Spray oil in a spindle gearbox must be kept out of two roller bearings that are greased for life, one at each end of the spindle gear. Each seal sits in the cast-iron housing's 259.98 mm bore, next to the bearing, round the gear's horizontal sleeve, which is 210 mm in diameter, turns at up to 3,500 rpm and creeps along its axis as the spindle warms. Between bearing and gear there are at least 32 mm; oil that gets into the seal has to run back into the gearbox, the seal must last without service, and 24 a year are needed.

At 3,500 rpm the sleeve's surface runs at pi x 0.21 x 58 = 38 m/s, too fast for a rubbing lip that nobody services. So the seal doesn't touch: its bore is 210.8 mm, a gap of 0.4 mm all round, and being straight it lets the sleeve creep.

Three grooves, 4 mm wide and 7.6 mm deep, interrupt the gap. Oil that creeps along it is caught in them and runs down to the lowest point. There an 8 mm hole, drilled from the gearbox side, cuts into all three and leads the oil back. It stops short of the bearing side, which stays closed.

The ring is 24 mm wide, so it fits the 32 mm with air at both ends. Its outside is 260.07 mm, a press fit of 0.09 mm, which keeps it from turning and the drain at the bottom.

It is turned and grooved from cast bronze tube. Should the sleeve ever touch, the bronze wears and the gear is spared.

The part in OpenSCAD (millimetres):

```openscad
// Labyrinth ring. z points into the gearbox; the drain lies lowest.

$fn = 360;
eps = 0.01;

REAR_BEARING = [190, 260, 33];
GEAR_SLEEVE_D = 210;
LABYRINTH_D = REAR_BEARING[1] + 0.07;
LABYRINTH_W = 24;
LABYRINTH_DRAIN = [8, [0, -GEAR_SLEEVE_D / 2 - 9, LABYRINTH_W], LABYRINTH_W - 5];  // diameter, mouth and depth

function spread(first, last, count) =
    [for (k = [0 : count - 1]) first + (last - first) * k / (count - 1)];

module ring_section(bore, outside, width) {
    polygon([
        [bore / 2, 0],
        [outside / 2 - 0.5, 0],
        [outside / 2, 0.5],
        [outside / 2, width - 0.5],
        [outside / 2 - 0.5, width],
        [bore / 2, width]
    ]);
}

module labyrinth_chambers() {
    for (z = spread(5, LABYRINTH_W - 5, 3))
        translate([GEAR_SLEEVE_D / 2, z - 2])
            square([8, 4]);
}

module drain(d, mouth, depth) {
    translate(mouth)
        mirror([0, 0, 1])
            rotate_extrude()
                polygon([[0, -eps], [d / 2, -eps], [d / 2, depth], [0, depth + 0.3 * d]]);
}

difference() {
    rotate_extrude()
        difference() {
            ring_section(GEAR_SLEEVE_D + 0.8, LABYRINTH_D, LABYRINTH_W);
            labyrinth_chambers();
        }
    drain(LABYRINTH_DRAIN[0], LABYRINTH_DRAIN[1], LABYRINTH_DRAIN[2]);
}
```
